- Joins the turning stator of a gimbal's roll motor to the end of an arm that carries the camera.
- Datum: the motor's axis and the stator's mounting face.
- Stator: 27.7 mm across, four M2 threads 3.6 mm deep on a 13 mm circle, at 45° to the line towards the arm.
- Arm: an end face 4 mm thick and 24 mm wide, its middle 32.4 mm from the axis, with two M2 threads 16 mm apart across that line. It lies on the side away from the stator, up to 3 mm from the mounting face.
- Three 0.8 mm motor leads leave the stator on the arm's side, 9 mm or more from the axis. They must cross to the other side and come back into the hollow shaft on the axis.
- Landing load: 12.3 N, 37 mm in front of the mounting face, square to the line towards the arm.
- Dry, -10 to 40 °C; 1,500 a year.

Every fastening here is a through hole, so the plate needs no threads. FR4 of 2.4 mm is lighter than aluminium and can be drilled and routed like a bare circuit board. An M2 x 6 screw then fills the stator's 3.6 mm of thread exactly.

A 25 mm round pad sits on the stator. From it a stem 19.5 mm wide runs outwards and flares to 24 mm to match the arm.

The leads decide the openings. They pass out through a window 11.5 mm wide, from 9 to 27 mm off the axis, and return through a 6 mm hole in the middle.

The window leaves two rails, each 4 mm wide. The load twists the stem with 12.3 N x 35.8 mm = 440 N mm, which puts 440/15.5 = 28 N on each rail. Over half the 18 mm window that bends it to 28 x 9/3.84 = 66 MPa, low for this laminate.

The part in build123d (millimetres):

```python
"""Roll plate."""

import math
from build123d import *

M2_CLEAR = 2.2
BASE_PCD = 13
ARM_T = 4
ARM_H = 30.4
ARM_END_W = 24
ARM_SCREW_PITCH = 16
PAD_D, PAD_T, PAD_HOLE = 25, 2.4, 6
ROLL_STEM_W, ROLL_FLARE_H, ROLL_END_H = 19.5, 22, 26.5
ROLL_WINDOW_W, ROLL_WINDOW_FROM, ROLL_WINDOW_TO = 11.5, 9, 27


def pair(pitch):
    return (-pitch / 2, pitch / 2)


def bolt_circle(pcd, start=45):
    return [(pcd / 2 * math.cos(math.radians(a)), pcd / 2 * math.sin(math.radians(a))) for a in range(start, 360, 90)]


def both_sides(half):
    """A closed outline from its half above the x axis."""
    return [(x, -y) for x, y in half] + half[::-1]


def corners_at(sketch, radius):
    return [v for v in sketch.vertices() if abs(math.hypot(v.X, v.Y) - radius) < 1e-4 and abs(v.Y) > 1]


def pad_outline(half):
    """A round pad for a stator at the origin, on a stem along +x."""
    with BuildSketch() as outline:
        Circle(PAD_D / 2)
        Polygon(*both_sides(half), align=None)
        fillet(corners_at(outline, PAD_D / 2), 2)
    return outline.sketch


def roll_plate_outline():
    return pad_outline([(0, ROLL_STEM_W / 2), (ROLL_FLARE_H, ROLL_STEM_W / 2), (ROLL_END_H, ARM_END_W / 2), (ARM_H + ARM_T, ARM_END_W / 2)])


def roll_plate_window():
    with BuildSketch() as window:
        with Locations(((ROLL_WINDOW_FROM + ROLL_WINDOW_TO) / 2, 0)):
            RectangleRounded(ROLL_WINDOW_TO - ROLL_WINDOW_FROM, ROLL_WINDOW_W, 3)
    return window.sketch


CORNER_SCREWS = [(ARM_H + ARM_T / 2, y) for y in pair(ARM_SCREW_PITCH)]

with BuildPart() as plate:
    with BuildSketch():
        add(roll_plate_outline())
        add(roll_plate_window(), mode=Mode.SUBTRACT)
        Circle(PAD_HOLE / 2, mode=Mode.SUBTRACT)
        with Locations(*bolt_circle(BASE_PCD), *CORNER_SCREWS):
            Circle(M2_CLEAR / 2, mode=Mode.SUBTRACT)
    extrude(amount=PAD_T)

result = plate.part
```
